This is the rotating body of a wheel with its motor inside. Lengths count from its open face.

- Magnet ring: 98 mm outside, from 8 to 32 mm deep, with two opposite 3 mm keyways. It drives the hub with up to 15 N m.
- Windings: they reach 36.5 mm deep.
- Bearing 6001: 28 mm outside, 8 mm wide, starting 37.5 mm deep. The fixed axle ends at 45 mm.
- Tyre: rubber, bonded on, 114 mm bore, 38 mm wide from the open face.
- Motor cover: closes the open face with a 98 mm spigot and six M4 screws on a 106 mm circle.

The stator's air gap is only 0.5 mm. The tyre carries up to 540 N. Outboard, the robot's shell is a cylinder of 222 mm radius about a vertical axis 162 mm behind the open face. Wet floors happen. We build 1,600 a year.

With a 0.5 mm air gap, the magnet seat and the bearing seat must run true to each other. Both open towards the same face, so one chucking can bore them. A casting would still need those cuts as well as a tool, so at 1,600 a year I turn the hub from 6061-T6 bar.

The wall between the 98 mm bore and the 114 mm tyre seat is 8 mm. The M4 threads sit in its middle, 10 mm deep, with 2 mm of metal on each side. A 118 mm lip locates the tyre's outer edge.

Two radial 3 mm holes take pins that reach into the ring's keyways. At 15 N m each pin carries 15/(2 x 0.049) = 153 N. The bonded tyre then covers the holes.

The bearing's seat is bored 0.02 mm under size, since the outer ring turns under a load that stays vertical. The end is closed against water, and outside it tapers to 86 mm, away from the curved shell.

The model, in CadQuery:

```python
"""Hub."""

import cadquery as cq

TYRE_W = 38
HUB_D, HUB_LIP, HUB_L, HUB_DISC = 114, 118, 49, 86
ROTOR_D = 98
STACK = (8, 32)
HUB_ROOM_D, HUB_ROOM_Z, HUB_RELIEF_D, HUB_PCD, HUB_SCREWS, HUB_THREAD = 93, 37.5, 22, 106, 6, 10
OUTER_BEARING = (12, 28, 8, 17.1)
HUB_SEAT = OUTER_BEARING[1] - 0.02
KEY_D = 3
KEY_R = 47.7
KEY_FIT = 0.03


def turned(*profile):
    """Revolves a profile of (r, z) about z."""
    return cq.Workplane("XZ").polyline(profile).close().revolve(360, (0, 0, 0), (0, 1, 0))


HUB_OUTSIDE = [(HUB_D / 2 - 0.5, 0), (HUB_D / 2, 0.5), (HUB_D / 2, TYRE_W), (HUB_LIP / 2, TYRE_W), (HUB_LIP / 2, TYRE_W + 1), (HUB_DISC / 2, HUB_L)]
HUB_INSIDE = [(ROTOR_D / 2 + 0.5, 0), (ROTOR_D / 2, 0.5), (ROTOR_D / 2, STACK[1]), (HUB_ROOM_D / 2, STACK[1]), (HUB_ROOM_D / 2, HUB_ROOM_Z), (HUB_SEAT / 2 + 0.5, HUB_ROOM_Z),
              (HUB_SEAT / 2, HUB_ROOM_Z + 0.5), (HUB_SEAT / 2, HUB_ROOM_Z + OUTER_BEARING[2]), (HUB_RELIEF_D / 2, HUB_ROOM_Z + OUTER_BEARING[2])]
HUB_FLOOR = HUB_ROOM_Z + OUTER_BEARING[2] + 1

key = (
    cq.Workplane("XZ", origin=(0, KEY_R, sum(STACK) / 2))
    .circle((KEY_D - KEY_FIT) / 2)
    .extrude(-(HUB_D / 2 - KEY_R + 1))
)
screws = cq.Workplane("XY").polarArray(HUB_PCD / 2, 0, 360, HUB_SCREWS)

hub = (
    turned(*HUB_OUTSIDE, (0, HUB_L), (0, HUB_FLOOR), (HUB_RELIEF_D / 2, HUB_FLOOR), *HUB_INSIDE[::-1])
    .cut(screws.circle(2).extrude(HUB_THREAD))
    .cut(cq.Workplane("XY").polarArray(HUB_PCD / 2, 0, 360, HUB_SCREWS).circle(1.65).extrude(HUB_THREAD + 3))
    .cut(key)
    .cut(key.mirror("XZ"))
)

result = hub
```
